This is one end wall of a battery box that hangs by its back wall. Distances are ahead of that wall and above the lowest floor. A folded shell forms the rest: its front is 490 mm ahead and 285 mm high, its floor is level back to 290 mm and then climbs to 200 mm at the back wall, which ends at 470 mm in a 25 mm lip, folded forward under the lid; its folds have 4 mm outside radii. The lid's underside runs through (494, 295), (448, 376) and (0, 474), and its skirt hangs 4.2 mm outside this wall, held by M6 screws at (400, 320) and (90, 437). Below these screws a foam strip, 16 mm wide and 6 mm thick, is stuck along this wall's outside, and the skirt squeezes it to 4.2 mm. A shelf inside takes M6 screws at (190, 234) and (50, 234). The box weighs 100 kg, centred 300 mm ahead, and jolts treble that. It must keep out spray; 12 are made a year.

The two end walls are the brackets that hold the box out from its back wall. Each takes 981 N × 3 × 0.3 m / 2 = 441 N m. At the back wall the plate is 270 mm deep, so even 2 mm sheet bears only 18 MPa.

It is a flat laser-cut blank of DC01, welded over the shell's ends. Its lower corners and the upper rear one have the folds' 4 mm radius, which leaves no gaps for the weld to fill. The top edge keeps at least 4 mm below the lid, so that the lid never rests on bare sheet.

The lid's screws need threads that 2 mm can't give. Two 8.75 mm holes take clinch nuts; these stand 4 mm out and stop the skirt at its gap. The shelf's screws pass through plain 6.6 mm holes.

CAD program (build123d, mm):

```python
"""Left box side. x runs rearward and y up; the back wall is at x = -240 and the lowest floor at y = 500."""

from build123d import *

PLATE = 10
SHEET = 2
NOSE_Y = -230
BOX_FRONT = -730
BOX_BACK = NOSE_Y - PLATE
BOX_LOW = 500
BOX_HIGH = 970
BOX_SEAM = 757
BOX_FLOOR = [(BOX_FRONT, BOX_LOW), (-530, BOX_LOW), (BOX_BACK, 700)]
LID_GAP = 4.2
LID = [(BOX_FRONT - LID_GAP, BOX_SEAM), (BOX_FRONT - LID_GAP, 795), (-688, 876), (BOX_BACK, BOX_HIGH + LID_GAP)]
LID_SCREWS = [(-640, 820), (-330, 937)]
CLINCH_HOLE = 8.75  # for clinch nuts M6
SHELF_SCREWS = [(-430, 734), (-290, 734)]


def outline(*corners):
    """A polygon; a third number rounds that corner."""
    with BuildSketch() as shape:
        with BuildLine():
            Polyline(*[c[:2] for c in corners], close=True)
        make_face()
        for x, y, r in (c for c in corners if len(c) == 3):
            fillet(shape.vertices().sort_by_distance((x, y, 0))[0], r)
    return shape.sketch if shape.sketch.faces()[0].normal_at().Z > 0 else Sketch([-shape.sketch.faces()[0]])


with BuildPart() as side:
    with BuildSketch():
        add(outline((BOX_FRONT, 785), *[(*c, 2 * SHEET) for c in BOX_FLOOR], (BOX_BACK, BOX_HIGH, 2 * SHEET), (LID[2][0] + 5, LID[2][1] - 12, 20)))
    extrude(amount=SHEET)
    with Locations(*LID_SCREWS):
        Hole(CLINCH_HOLE / 2)
    with Locations(*SHELF_SCREWS):
        Hole(3.3)

result = side.part
```
